This is the top board of the base of a glue-together wooden robot arm, worked by syringes. 2,000 a year. Datum: board centre, x lengthwise; all tabs are 3 mm thick.

- Two foot rails below, at y ±69.5: tabs 20 long at x ±84.
- Eight syringe clips at x 76 and 104, y ±15 and ±45: tabs 18 long, along y.
- Two clips at x 8, y -66 and -38: tabs 18, along x.
- Flange keys, pushed in dry and pulled to let a syringe out, at x 111.4, y -36, -6, 24, 54: tabs 6, along x. One at (17, -29.9), along y.
- Stop lug at (4.1, 42.3): tab 7, along y.
- Fixed 8 mm post at (-26.2, 9.1).
- 5 mm tubes pass at (18, 15), (18, 45), (-18, 48), (-24, 58).
- Thumb discs of the control syringes end at x 123 when pushed in; fingers must reach them.
- A thumb puts 40 N on a clip or the lug.

Nearly everything here is a place for something else, so the deck is one flat board with slots: 3 mm MDF, laser-cut, with no further work. All the positions come from one cut, which keeps each syringe's two clips in line.

Slots are 0.08 mm shorter than their tabs, so pieces push in and stay while the glue dries. The flange keys get no glue, and this grip alone keeps them in. The slots are 3.2 mm wide, for a thick sheet and a drop of glue. The post gets an 8.1 mm hole, since it is glued as well. The tubes get 9 mm holes, so that a 5 mm tube can pass at a slant.

At 240 mm long the board ends at x 120, 3 mm short of the pushed-in thumb discs. At 160 mm wide it leaves about 9 mm of wood outside the rail slots. The narrowest web, 2.7 mm, lies between the tube holes at x -18 and -24. The corners have a 12 mm radius.

The part in CadQuery (millimetres):

```python
"""Deck."""

from math import cos, radians, sin
import cadquery as cq

T = 3
GRIP = 0.08  # a fixed slot is this much shorter than its tab, whose round corners lead in
GLUE_GAP = 0.2  # and this much wider than the board, for a thick sheet and a drop of wood glue
END_PLAY = 0.4  # along a barrel
TAB = 20
SEAT = 0.1  # a hole for a glued pin is this much larger than the pin
BARREL_L = 62
FLANGE_T = 1.5
KEY_L = 8
KEY_TAB = 6
KEY_Y = 9
LUG_L = 10
FLANGE_BACK = BARREL_L + FLANGE_T + END_PLAY
DECK_L = 240
DECK_W = 160
DECK_R = 12
RAIL_Y = 69.5
RAIL_TAB_X = 84
CLIP_TAB = 18
CONTROL_PITCH, CONTROL_CLIPS_X = 30, (76, 104)
CONTROL_Y = [CONTROL_PITCH * (k - 1.5) for k in range(4)]
CONTROL_X = CONTROL_CLIPS_X[1] + T / 2 - BARREL_L
SWIVEL_RAM_X, SWIVEL_CLIPS_Y = 8, (-66, -38)
SWAY_PLAY = 0.55
TUBE_HOLE_D = 9
TUBE_DOWN = [(18, y) for y in CONTROL_Y[2:]]
TUBE_UP = [(-18, 48), (-24, 58)]
TURRET_X, SWIVEL_ANGLE, SWIVEL_RANGE = -60, 15, (-52, 8)
POST_X = 35
POST_D = 8
CRANK_R = 37
CRANK_ANGLE = 12
WASHER_D = 14


def slot(length, fit=(-GRIP, GLUE_GAP)):
    """A slot for a tab; the fit is along it and across it."""
    return length + fit[0], T + fit[1]


def polar(centre, radius, angle):
    return centre[0] + radius * cos(radians(angle)), centre[1] + radius * sin(radians(angle))


POST_AT = polar((TURRET_X, 0), POST_X, SWIVEL_ANGLE)
CRANK_OUT = polar(POST_AT, CRANK_R, SWIVEL_ANGLE + CRANK_ANGLE + SWIVEL_RANGE[1])
SWIVEL_LUG = (CRANK_OUT[0], CRANK_OUT[1] + WASHER_D / 2 + LUG_L / 2)  # ends the swivel's outward stroke
SWIVEL_ROOT = SWIVEL_CLIPS_Y[1] - SWIVEL_CLIPS_Y[0] + T / 2 + SWAY_PLAY - BARREL_L  # of the nozzle, from the first clip
CONTROL_KEYS = [(CONTROL_X + FLANGE_BACK + KEY_L / 2, y + KEY_Y) for y in CONTROL_Y]
SWIVEL_KEY = (SWIVEL_RAM_X + KEY_Y, SWIVEL_CLIPS_Y[0] + SWIVEL_ROOT + BARREL_L + FLANGE_T + SWAY_PLAY + KEY_L / 2)

outline = (
    cq.Sketch()
    .rect(DECK_L, DECK_W)
    .vertices()
    .fillet(DECK_R)
    .reset()
    .rarray(2 * RAIL_TAB_X, 2 * RAIL_Y, 2, 2)
    .rect(*slot(TAB), mode="s")
    .reset()
    .push([(x, y) for x in CONTROL_CLIPS_X for y in CONTROL_Y])
    .rect(*slot(CLIP_TAB), angle=90, mode="s")
    .reset()
    .push([(SWIVEL_RAM_X, y) for y in SWIVEL_CLIPS_Y])
    .rect(*slot(CLIP_TAB), mode="s")
    .reset()
    .push(CONTROL_KEYS)
    .rect(*slot(KEY_TAB), mode="s")
    .reset()
    .push([SWIVEL_KEY])
    .rect(*slot(KEY_TAB), angle=90, mode="s")
    .reset()
    .push([SWIVEL_LUG])
    .rect(*slot(LUG_L - T), angle=90, mode="s")
    .reset()
    .push([POST_AT])
    .circle((POST_D + SEAT) / 2, mode="s")
    .reset()
    .push(TUBE_DOWN + TUBE_UP)
    .circle(TUBE_HOLE_D / 2, mode="s")
    .reset()
)

result = cq.Workplane("XY").placeSketch(outline).extrude(T / 2, both=True)
```
